A small gearmotor in a camera head drives a toothed belt, and this part must hold the motor and let it slide 0.8 mm each way to set the belt's tension. The motor's 12 × 10 mm face has a 4 mm boss, 0.8 mm high, and two M1.6 threads 9 mm apart; it hangs in a 17 × 13.6 mm opening, with two M2 threads 22 mm apart in the seat around it, on the line across the sliding direction. The recess above the seat is 28.8 × 12.4 mm, the pulley's 10.4 mm flange starts 3.5 mm above the seat, and the two belt strands together pull 18 N at rest and up to 38 N when driven; 150 are needed a year in a dry room.

A flat strip can bridge the opening and carry the motor below it. It is laser cut from 1.5 mm 6061-T6 aluminium, and the motor's holes are finished in a jig.

The strip is 28.4 × 10 mm with round ends. In the 12.4 mm recess it can move 1.2 mm each way, more than the 0.8 mm required. A 4.05 mm hole centres the motor's boss. Two countersunk M1.6 screws hold the motor with their heads flush, clear of the pulley.

At each end a slot 2.4 mm wide and 4 mm long lies along the sliding direction. An M2 screw can therefore travel 2 mm in it, 1 mm each way. The slots are 22 mm apart, outside the opening, so their edges clamp onto solid seat. Two M2 screws hold the 38 N by friction. About 2 mm of metal remains beyond each slot.

The model, in build123d:

```python
"""Swing motor plate."""

import math
from functools import cache
from build123d import *

MICRO_PCD = 9
MICRO_PLATE_T = 1.5
MICRO_PLATE_SPAN = 22
BELT_TAKE_UP = 0.8
CLEAR = {1.6: 1.8, 2: 2.4, 2.5: 2.9, 3: 3.4, 4: 4.5, 5: 5.5, 6: 6.6, 8: 9}  # ISO 273
UP = (0, 0, 1)


def at(x, y, z, out=UP):
    """A place on a face that looks along out."""
    return Location(Plane((x, y, z), z_dir=out))


def on(points, z, out=UP):
    return [at(x, y, z, out) for x, y in points]


def circle_of(d, count, start=0):
    return [(d / 2 * math.cos(math.radians(start + k * 360 / count)), d / 2 * math.sin(math.radians(start + k * 360 / count))) for k in range(count)]


def half_section(*points):
    """A profile through (radius, z) points, to be revolved about z."""
    with BuildSketch(Plane.XZ) as section:
        with BuildLine():
            Polyline(*points, close=True)
        make_face()
    return section.sketch


@cache
def cutter(*points):
    return Solid.revolve(half_section(*points).face(), 360, Axis.Z)


def cut(places, *points):
    with Locations(*places):
        add(cutter(*points), mode=Mode.SUBTRACT)


def bore(places, d, depth, lead=0):
    """A flat-bottomed seat, with a lead-in chamfer."""
    mouth = [(d / 2 + lead, 0), (d / 2, -lead)] if lead else [(d / 2, 0)]
    cut(places, (0, 0), *mouth, (d / 2, -depth), (0, -depth))


def countersink(places, m, depth, sunk=0):
    """For ISO 10642."""
    r, top = CLEAR[m] / 2, 1.12 * m
    cut(places, (0, 0), (top, 0), *([(top, -sunk)] if sunk else []), (r, r - top - sunk), (r, -depth), (0, -depth))


def slot(length, width, rotation=0):
    with BuildSketch() as outline:
        SlotOverall(length, width, rotation=rotation)
    return outline.sketch


MICRO_PLATE_SCREWS = [(-MICRO_PLATE_SPAN / 2, 0), (MICRO_PLATE_SPAN / 2, 0)]


def micro_plate_blank():
    extrude(slot(MICRO_PLATE_SPAN + 6.4, 10), MICRO_PLATE_T)
    bore([at(0, 0, MICRO_PLATE_T)], 4.05, MICRO_PLATE_T)
    countersink(on(circle_of(MICRO_PCD, 2), MICRO_PLATE_T), 1.6, MICRO_PLATE_T)


@cache
def make_swing_motor_plate():
    with BuildPart() as plate:
        micro_plate_blank()
        with BuildSketch():
            with Locations(*MICRO_PLATE_SCREWS):
                SlotCenterToCenter(2 * BELT_TAKE_UP, CLEAR[2], rotation=90)
        extrude(amount=MICRO_PLATE_T, mode=Mode.SUBTRACT)
    return plate.part


result = make_swing_motor_plate()
```
